A robot's main cable bundle runs round its swing axis in a ribbed conduit, which rolls back and forth as the axis turns through 340°. At each end of that loop, bundle and conduit must be held still. This part is the lower half of the holder.

- Seat: a flat metal pad with two M4 threads, 32 mm apart.
- Conduit: 25 mm outside, its axis 26 above the seat, midway between the threads.
- Bundle: about 16 mm, and it leaves the conduit's end inside or just behind the holder.
- An upper half meets this part in the plane of the conduit's axis. Two M4 × 40 pass through both.
- Neither conduit nor bundle may creep or be cut, through years of movement.
- Greasy surroundings. 800 a year.

Conduit and bundle have different diameters and both must be gripped, so the saddle has two seats in a row.

The first is a block 40 wide, 14 long and 26 high, with a half-round trough of 24.5. That is half a millimetre under the conduit, which squeezes it lightly. In the middle a rib, 1 high and 1.2 wide, drops into one of the conduit's grooves and stops it from sliding.

Behind it stands a half-ring jaw, 8 long, with an opening of 15.6. It closes on the bundle itself, so that the wires don't work back and forth inside the conduit. Its inner edges are rounded by 1 mm, to spare the insulation.

The two screw holes of 4.5 pass straight down beside the trough, with 1.5 mm of wall at the split. Rib and jaw would call for a mould with fine detail, so at 800 a year the part is printed from PA12 powder, lying flat. PA12 is tough and stands up to grease.

The part in OpenSCAD (millimetres):

```openscad
// Trunk saddle.

$fn = 96;
eps = 0.01;

LEAD_IN = 0.5;
CLEARANCE = 4.5;
JAW_LENGTH = 8;
LOOP_D = 25;
CLAMP_WIDTH = 14;
CLAMP_RIB = 1.2;

bore = LOOP_D - 0.5;
centre = 26;
screw_d = 4;
grip = 32;
points = [-16, 16];
rib = 1;
jaw = 15.6;
jaw_fillet = 1;

reach = points[1] + screw_d;
jaw_end = CLAMP_WIDTH / 2 + JAW_LENGTH;

function arc(c, r, from, to, steps = 24) =
    [for (i = [0 : steps]) let (a = from + (to - from) * i / steps) c + r * [cos(a), sin(a)]];

// The half of a ring between two screw posts that lies under the cable's centre.
module clamp_body() {
    translate([-reach, -CLAMP_WIDTH / 2, 0])
        cube([2 * reach, CLAMP_WIDTH, centre]);

    translate([0, jaw_end, centre])
        rotate([90, 0, 0])
            linear_extrude(JAW_LENGTH + eps)
                intersection() {
                    circle(bore / 2 + 3);
                    translate([-bore, -bore])
                        square([2 * bore, bore]);
                }
}

// The cable's channel, narrowed by the rib and by the jaw with its rounded edges.
module channel() {
    translate([0, 0, centre])
        rotate([-90, 0, 0])
            rotate_extrude()
                polygon(concat(
                    [
                        [0, -CLAMP_WIDTH / 2 - eps],
                        [bore / 2, -CLAMP_WIDTH / 2 - eps],
                        [bore / 2, -CLAMP_RIB / 2],
                        [bore / 2 - rib, -CLAMP_RIB / 2],
                        [bore / 2 - rib, CLAMP_RIB / 2],
                        [bore / 2, CLAMP_RIB / 2],
                        [bore / 2, CLAMP_WIDTH / 2]
                    ],
                    arc([jaw / 2 + jaw_fillet, CLAMP_WIDTH / 2 + jaw_fillet], jaw_fillet, 270, 180),
                    arc([jaw / 2 + jaw_fillet, jaw_end - jaw_fillet], jaw_fillet, 180, 90),
                    [
                        [jaw / 2 + jaw_fillet, jaw_end + eps],
                        [0, jaw_end + eps]
                    ]
                ));
}

// Clearance holes.
module cleared() {
    for (x = points)
        translate([x, 0, -LEAD_IN])
            cylinder(d = CLEARANCE, h = grip + 2 * LEAD_IN);
}

difference() {
    clamp_body();
    channel();
    cleared();
}
```
